Drawer fronts in an oak bedroom chest are cut from veneered plywood, whose raw edges show. This piece covers the upper or the lower edge of a small front.

- The edge to cover is 427.5 × 18 mm, flat and square.
- At both ends it meets an upright strip, 2 mm thick, with its end cut at 45°.
- The cores of fronts one above the other are 7 mm apart, and at least 2 mm must stay open between the finished edges.
- Hands and clothes rub along it every day.
- It must match the oak veneer.
- Needed: 2,400 a year.

Solid oak, with the grain along the strip, matches the veneer and can be rounded without exposing plies. It is moulded as one long section, then cut to length and glued on.

The thickness is 2 mm. Strips on two neighbouring fronts then leave 7 − 4 = 3 mm open, and the corners meet the upright strips evenly. The ends are mitred, so the strip grows from 427.5 mm at the glue face to 431.5 mm outside, and no end grain shows at the corners.

Both outer long edges have a 1.5 mm radius for hands and clothes. That stays inside the 2 mm of solid oak, so rounding never reaches the veneer or the glue line. The width is 18 mm, the same as the core.

The model, in CadQuery:

```python
"""Narrow front lipping."""

import cadquery as cq

WIDTH = 866
EASE = 1
LIP = 2  # solid oak lipping on the boards' show edges
GAP, FRONT_T, FRONT_R = 3, 18, 1.5
WIDE, NARROW = "Wide", "Narrow"
FRONT_W = {WIDE: WIDTH, NARROW: (WIDTH - GAP) / 2}


def lipping(length, width, mitres, radius=0):
    """An oak strip along x, glued on z = 0; `mitres` says which of its ends meet another. Its edges are rounded or eased."""
    start, end = mitres
    strip = (
        cq.Workplane("XZ")
        .polyline([(-length / 2, 0), (length / 2, 0), (length / 2 + end * LIP, LIP), (-length / 2 - start * LIP, LIP)])
        .close()
        .extrude(width / 2, both=True)
    )
    edges = strip.edges("|X and >Z")
    return edges.fillet(radius) if radius else edges.chamfer(EASE)


overall = FRONT_W[NARROW]

result = lipping(overall - 2 * LIP, FRONT_T, (True, True), FRONT_R)
```
